This part is the air cylinder of a small gripper and joins its guide housing to a robot's adapter plate. Datum: centre of the lower joint face, z up, mm.

- Housing: 40 x 26; M2.5 threads at (±11.5, ±9.5); 2 mm pins at (-8, -10.7) and (8, 10.7), standing 5.8 proud.
- Piston: oval, 26.8 x 15.8, 7 high, rising 6 from z = 2.6. Its seal covers z = 5.3 to 7.3 when down.
- Cover below it: needs an oval seat 28.4 x 17.4, 4 deep. It is 2.6 thick; only two ribs along its straight sides reach higher, to z = 3.9, and leave the ends open for the air.
- Adapter plate: M4 screws with 6 mm centring sleeves at (16, 5) and (-16, -5); air openings at (-6.4, 3.5) and (-15.4, 3.5).
- Two M5 hose fittings on the +x end.
- Front: switch bracket on two M1.6 screws 9 apart, upright or lying. Round one screw, the upper when upright and the right-hand when lying, a 2.8 mm spigot stands 0.4 out of its back.
- 8 bar, 5 to 90 °C. 6,000 a year.

The block must be light and its bore hard and smooth, so I mill the block from 7075, hard anodise it and polish the bore to Ra 0.2.

The bore is 27 x 16 and ends at z = 15.6, where the piston's 6 mm stroke stops. With a height of 19 that leaves a 3.4 mm end wall, bending at about 0.8 × 16² / (2 × 3.4²) = 9 MPa away from the ports.

The seal sweeps z = 5.3 to 13.3. The 1.5 mm air passages enter at 3.1 and 14.6, outside that range, so no edge cuts the seal. Both oval mouths have 30° ramps for the seals.

One pin enters a round hole. The other enters a slot that points at the first, so it only clocks the block and tolerates error in pin distance. A second pair of M1.6 threads takes the bracket lying, with a shallow groove for the switch. Both direct air ports are threaded M3, so they can be plugged when hoses are used.

The part in CadQuery (millimetres):

```python
"""Cylinder block."""

from math import atan2, degrees, hypot, radians, tan
import cadquery as cq

LENGTH, WIDTH = 40, 26
BLOCK_H = 19
STROKE = 6  # of each jaw, and of the piston
CORNER = 0.5  # chamfer on the upright edges
EDGE_BREAK, LEAD_IN = 0.2, 0.3
PITCH = {1.6: 0.35, 2.5: 0.45, 3: 0.5, 4: 0.7, 5: 0.8}  # ISO metric coarse threads
PIN_FIT = 0.02  # a pin is this tight in one piece, and this loose in the other
BORE_R, BORE_SPAN = 8, 11  # oval bore 27 x 16
COVER_R = 8.7
COVER_SEAT = 4
COVER_T = 2.6
PISTON_FOOT = 1.5
PISTON_DISC = 4.4
PISTON_CROWN = 1.1
PISTON_H = PISTON_FOOT + PISTON_DISC + PISTON_CROWN
BORE_DEPTH = COVER_T + PISTON_H + STROKE
SEAL_RAMP_ANGLE = 30  # lead-in that a seal passes
SEAL_RAMP = LEAD_IN / tan(radians(SEAL_RAMP_ANGLE))
PORT_Y, PORT_ZS = -7, (13.8, 3.3)
PORT_THREAD, PORT_DRILL = 5, 6.3
PASSAGE_D, PASSAGE_Y, PASSAGE_ZS, PASSAGE_DEPTH = 1.5, -6, (14.6, 3.1), 11.5  # the piston seal crosses neither mouth
DIRECT_CLOSE, DIRECT_OPEN = (-6.4, 3.5), (-15.4, 3.5)
DIRECT_SEAT_D, DIRECT_SEAT, DIRECT_THREAD, DIRECT_DRILL = 5.3, 0.75, 4.9, 16  # seat for an O-ring 3 x 1
NOTCH_D, NOTCH_W, NOTCH_REACH = 10, 1.3, 2.5  # joins the long drilling to the cover's seat, below the piston seal's ramp
MOUNTS = [(16, 5), (-16, -5)]
MOUNT_THREAD, MOUNT_DRILL = 10, 11.5
SLEEVE_D = 6
SLEEVE_SEAT = 2.1
BODY_SCREWS = [(x, y) for x in (-11.5, 11.5) for y in (-9.5, 9.5)]
BODY_CLEAR_D, BODY_CBORE_D, BODY_CBORE = 2.7, 4.8, 2.6
BODY_PINS = [(-8, -10.7), (8, 10.7)]
BODY_PIN_D = 2
BODY_PIN_PILOT_D = 1.8
BODY_PIN_ROOM = 6.3
BODY_PIN_DRILL = 7
BODY_PIN_FLOAT = 0.15  # each way: the second pin stands in a slot that points at the first, and only clocks the block
GROOVE_Z, GROOVE_W, GROOVE_DEPTH = 14.7, 4, 0.4
SWITCH_X, SWITCH_TO_SCREWS = 3.7, 4.8
BRACKET_SCREW_Z, BRACKET_PITCH, SPARE_X = 6.2, 9, -6.7
BRACKET_SCREWS = [(SWITCH_X + SWITCH_TO_SCREWS, BRACKET_SCREW_Z + k * BRACKET_PITCH) for k in (0, 1)]
SPARE_HOLES = [(SPARE_X + k * BRACKET_PITCH, GROOVE_Z - SWITCH_TO_SCREWS) for k in (0, 1)]  # the lying bracket is held through the same two bosses
BRACKET_THREAD, BRACKET_DRILL = 3.3, 3.9
SPIGOT_SEAT_D = 3.1


def oval(radius, z=0):
    """The bore's outline, at any radius."""
    return cq.Workplane("XY", origin=(0, 0, z)).slot2D(BORE_SPAN + 2 * radius, 2 * radius)


def tap_drill(d):
    return d - PITCH[d]


def notch_centre():
    """Middle of the round notch that opens the cover's seat toward the long drilling."""
    dx, dy = DIRECT_OPEN[0] + BORE_SPAN / 2, DIRECT_OPEN[1]
    out = (BORE_R + NOTCH_REACH - NOTCH_D / 2) / hypot(dx, dy)
    return dx * out - BORE_SPAN / 2, dy * out


def pin_slot(width):
    """The second body pin's slot, along the line between the pins."""
    (x0, y0), (x1, y1) = BODY_PINS
    angle = degrees(atan2(y1 - y0, x1 - x0))
    return cq.Workplane("XY").moveTo(x1, y1).slot2D(2 * BODY_PIN_FLOAT + width, width, angle)


block = (
    cq.Workplane("XY")
    .rect(LENGTH, WIDTH)
    .extrude(BLOCK_H)
    .edges("|Z")
    .chamfer(CORNER)
    .faces("<Z or >Z")
    .edges()
    .chamfer(EDGE_BREAK)
)

# Cover seat and bore, each with a ramp for its seal
for radius, mouth, depth in ((COVER_R, 0, COVER_SEAT), (BORE_R, COVER_SEAT, BORE_DEPTH)):
    block = block.cut(oval(radius).extrude(depth))
    block = block.cut(oval(radius + LEAD_IN, mouth).extrude(SEAL_RAMP, taper=SEAL_RAMP_ANGLE))

# Side ports and their passages
ports = [(PORT_Y, z) for z in PORT_ZS]
block = (
    block.copyWorkplane(cq.Workplane("YZ", origin=(LENGTH / 2, 0, 0)))
    .pushPoints(ports)
    .cskHole(5, 5 + EDGE_BREAK, 90, PORT_THREAD)
    .pushPoints(ports)
    .hole(tap_drill(5), PORT_DRILL)
    .pushPoints([(PASSAGE_Y, z) for z in PASSAGE_ZS])
    .hole(PASSAGE_D, PASSAGE_DEPTH)
)

# Mounting face: body screws, sleeve seats, direct ports
block = (
    block.copyWorkplane(cq.Workplane("XY", origin=(0, 0, BLOCK_H)))
    .pushPoints(BODY_SCREWS)
    .cboreHole(BODY_CLEAR_D, BODY_CBORE_D, BODY_CBORE)
    .pushPoints(MOUNTS)
    .cskHole(SLEEVE_D, SLEEVE_D + 2 * EDGE_BREAK, 90, SLEEVE_SEAT)
    .pushPoints(MOUNTS)
    .hole(4, MOUNT_THREAD)
    .pushPoints(MOUNTS)
    .hole(tap_drill(4), MOUNT_DRILL)
    .pushPoints([DIRECT_CLOSE, DIRECT_OPEN])
    .cboreHole(3, DIRECT_SEAT_D, DIRECT_SEAT, DIRECT_THREAD)
    .pushPoints([DIRECT_OPEN])
    .hole(tap_drill(3), DIRECT_DRILL)
)
notch = (
    cq.Workplane("XY", origin=(0, 0, COVER_SEAT))
    .moveTo(*notch_centre())
    .circle(NOTCH_D / 2)
    .extrude(-NOTCH_W)
)
block = block.cut(notch)

# A hole and a slot for the pins in the joint face
first_pin = cq.Workplane("XY").moveTo(*BODY_PINS[0])
block = (
    block.cut(first_pin.circle((BODY_PIN_D + PIN_FIT) / 2).extrude(BODY_PIN_ROOM))
    .cut(
        cq.Workplane("XY")
        .moveTo(*BODY_PINS[0])
        .circle(BODY_PIN_D / 2 + LEAD_IN)
        .extrude(LEAD_IN, taper=45)
    )
    .cut(pin_slot(BODY_PIN_D + PIN_FIT).extrude(BODY_PIN_ROOM))
    .cut(pin_slot(BODY_PIN_D + 2 * LEAD_IN).extrude(LEAD_IN, taper=45))
    .cut(cq.Workplane("XY").pushPoints(BODY_PINS).circle(BODY_PIN_PILOT_D / 2).extrude(BODY_PIN_DRILL))
)

# Switch groove and the bracket's threads
groove = (
    cq.Workplane("XZ", origin=(0, -WIDTH / 2, 0))
    .moveTo(0, GROOVE_Z)
    .rect(LENGTH, GROOVE_W)
    .extrude(-GROOVE_DEPTH)
)
block = (
    block.cut(groove)
    .copyWorkplane(cq.Workplane("XZ", origin=(0, -WIDTH / 2, 0)))
    .pushPoints(BRACKET_SCREWS + SPARE_HOLES)
    .hole(1.6, BRACKET_THREAD)
    .pushPoints(BRACKET_SCREWS + SPARE_HOLES)
    .hole(tap_drill(1.6), BRACKET_DRILL)
    .pushPoints([SPARE_HOLES[1]])
    .hole(SPIGOT_SEAT_D, GROOVE_DEPTH)
)

result = block
```
